- Frame and lever of a 220 g balance cell: a coil balances the pan, wherever the vessel stands.
- Pan axis x = y = 0, mounting face z = 0, y rearward, mm.
- Housing, from below: M4 at (0, 68), (±9, 80); 3 mm dowels at (±11.5, 66).
- Pan carrier: face at z = 58, 4 mm shoulder screws at (±8, -27); cheeks 34 apart. Hook: M3 at y = -32, z = 20.
- Magnet: 30 across, 18 high, standing at y = 42, z = 13. The coil hangs on its axis from z = 37, giving about 20 N/A, at most 14 mA.
- On the lever, z = 40: vane, M3 at (±9, 51); trim weight, M3 at (0, 12).
- Sensor parts on the right side: M3 at (y, z) = (66, 22.5), (79, 22.5), (74, 13), (74, 45).
- Load 2.2 N, overload 6.4 N; 20 g knocks; 10 to 30 °C.
- 3,000 yearly.

Clamped hinge strips would creep and need adjusting, so base, links, receiver, coupling and lever are one block of 7075, 30 mm wide. The mill opens the windows. After stress relief, the wire cuts slits and hinges.

At 14 mA the coil gives 0.28 N, too little for 2.2 N directly. Lever arms of 5 and 50 mm bring 220 g down to 0.216 N, or 10.8 mA.

Two parallel links, 48 mm apart with hinges 72 mm apart, guide the receiver upright, so an off-centre vessel reads nearly the same.

All hinges are 0.08 mm thick, to bend easily. The coupling is 5 mm wide, in the middle: overload puts 6.4 / (5 x 0.08) = 16 MPa into it. The pivot is two strips of about 4.5 mm at the sides, which resist twisting of the lever.

A ledge 0.4 mm under the lever and a stop screw above it limit the swing. One 4.02 mm bore line centres both coil and magnet. Whether the hinges survive 20 g is still to be tested.

The part in build123d (millimetres):

```python
"""Cell block. Base, guide links, receiver, coupling and a 10 : 1 lever, joined by flexures that give 0.7 N/mm at the pan."""

from math import radians, tan
from build123d import *

SIDES = (-1, 1)
CUT = Mode.SUBTRACT


def pairs(x, *ys):
    return [(s * x, y) for y in ys for s in SIDES]


BOSS_TAPPED = 10
DOWEL, FITTED, FIT = 3, 4, 0.02  # dowels and shoulder screws, in holes reamed so much over
CELL_W = 30
CELL_H = 52
CELL_FRONT = -38
CELL_BACK = 86
RECEIVER_H = 58
LINK, LINK_HINGES, FLEXURE, SHORT_ARM, PIVOT_W, COUPLING_W, RELIEF = 4, (-13, 59), 0.08, 5, 4, 5, 5
PIVOT_Y, PIVOT_Z, LEVER_Z, LEVER_T, LEVER_END, STOP_Y, STOP_Z, STOP_GAP = -8, 34, 37, 3, 67, 64.5, 42, 0.4
COUPLING_Y, COIL_Y, LEVER_TOP = PIVOT_Y - SHORT_ARM, PIVOT_Y + 10 * SHORT_ARM, LEVER_Z + LEVER_T
POT_Z = 13
VANE_Y = 51
VANE_SCREW_X = 9
TRIM_Y = 12
HOLDER_SCREWS = [(66, 22.5), (79, 22.5)]
CELL_SCREWS = [(0, 68), *pairs(9, 80)]
CELL_DOWELS = pairs(11.5, 66)
CARRIER_SCREWS = pairs(8, -27)
SENSOR_SCREWS = [(74, 13), (74, 45)]
HOOK_Y = -32
HOOK_Z = 20
HOOK_R = 4
LEVER_HOLES, COUPLING_Z, RELIEF_Y = [(0, TRIM_Y), *pairs(VANE_SCREW_X, VANE_Y)], 14, PIVOT_Y + 1.5
NOTCH, NOTCH_R = SHORT_ARM - FLEXURE, 1.5
NOTCHES = [(y, z + s * SHORT_ARM / 2) for y in LINK_HINGES for z in (LINK / 2, CELL_H - LINK / 2) for s in SIDES]
NOTCHES += [(COUPLING_Y + s * SHORT_ARM / 2, z) for z in (COUPLING_Z, PIVOT_Z) for s in SIDES] + [(PIVOT_Y + SHORT_ARM / 2, PIVOT_Z)]
RECEIVER_BACK, HOOK_BAY = COUPLING_Y - 3, HOOK_Y + 2 * HOOK_R + 2
WINDOWS = [(RECEIVER_BACK, LINK_HINGES[1], LEVER_TOP, CELL_H - LINK), (PIVOT_Y + 10, COIL_Y + 18, POT_Z, LEVER_Z)]  # y from, y to, z from, z to
SLITS = [
    (*LINK_HINGES, LINK, LINK + 1),  # over the lower link
    (RECEIVER_BACK, COUPLING_Y - 2, COUPLING_Z, LEVER_TOP + 1),  # before the coupling
    (COUPLING_Y + 2, COUPLING_Y + 3, LINK + 0.5, PIVOT_Z),  # behind it
    (PIVOT_Y + SHORT_ARM / 2, COIL_Y, PIVOT_Z, LEVER_Z),  # under the lever
    (COIL_Y, LEVER_END + 1, LEVER_Z - STOP_GAP, LEVER_Z),  # lower stop
    (LEVER_END, LEVER_END + 1, LEVER_Z - STOP_GAP, LEVER_TOP + 1),  # round the lever's tip
    (COIL_Y, LEVER_END + 1, LEVER_TOP, STOP_Z),
]


def posts(points, d, z0, z1, draft=0, mode=Mode.ADD, on=Plane.XY):
    """Bosses or holes, d across at z0, that widen by their draft toward z1."""
    h = abs(z1 - z0)
    with Locations(*[on.location * Pos(*p, (z0 + z1) / 2) * Rot(180 * (z1 < z0), 0, 0) for p in points]):
        if draft:
            Cone(d / 2, d / 2 + h * tan(radians(draft)), h, mode=mode)
        else:
            Cylinder(d / 2, h, mode=mode)


def holes(points, d, z0, z1, draft=0, on=Plane.XY):
    posts(points, d, z0, z1, draft, CUT, on)


with BuildPart() as cell:
    with BuildSketch(Plane.YZ):
        Polygon((CELL_FRONT, HOOK_Z), (HOOK_BAY, HOOK_Z), (HOOK_BAY, 0), (CELL_BACK, 0), (CELL_BACK, CELL_H),
                (RECEIVER_BACK, CELL_H), (RECEIVER_BACK, RECEIVER_H), (CELL_FRONT, RECEIVER_H), align=None)
        for y0, y1, z0, z1 in WINDOWS + SLITS:
            with Locations((y0, z0)):
                Rectangle(y1 - y0, z1 - z0, align=Align.MIN, mode=CUT)
        with Locations(*NOTCHES):
            RectangleRounded(NOTCH, NOTCH, NOTCH_R, mode=CUT)
    extrude(amount=CELL_W / 2, both=True)
    with BuildSketch(Plane.XY.offset(CELL_H)), Locations((0, RELIEF_Y)):  # the pivot is left as two strips at the sides
        SlotOverall(CELL_W - 2 * PIVOT_W, RELIEF)
    extrude(amount=PIVOT_Z - 2 - CELL_H, mode=CUT)
    for s in SIDES:  # and the coupling as one in the middle
        with BuildSketch(Plane.YZ.offset(s * COUPLING_W / 2)), Locations((COUPLING_Y, (COUPLING_Z + PIVOT_Z) / 2)):
            SlotCenterToCenter(PIVOT_Z - COUPLING_Z - 1, RELIEF, rotation=90)
        extrude(amount=s * CELL_W, mode=CUT)
    holes(CELL_SCREWS, 4, 0, BOSS_TAPPED)
    holes(CELL_DOWELS, DOWEL + FIT, 0, 6)
    holes([(0, COIL_Y)], 6.5, 0, POT_Z - LEVER_T)
    holes([(0, COIL_Y)], FITTED + FIT, 0, CELL_H)  # in line, for coil and magnet
    holes([(0, COIL_Y), *LEVER_HOLES], 6.5, LEVER_TOP + 1, CELL_H)
    holes(LEVER_HOLES, 3.2, LEVER_Z, LEVER_TOP)
    holes([(0, STOP_Y)], 3, STOP_Z, CELL_H)
    holes([(0, HOOK_Y)], 3, HOOK_Z, HOOK_Z + 7)
    holes(CARRIER_SCREWS, 3, RECEIVER_H, RECEIVER_H - 7)
    holes(CARRIER_SCREWS, FITTED + FIT, RECEIVER_H, RECEIVER_H - 2.5)
    holes(SENSOR_SCREWS + HOLDER_SCREWS, 3, CELL_W / 2, CELL_W / 2 - 7, on=Plane.YZ)

result = cell.part
```
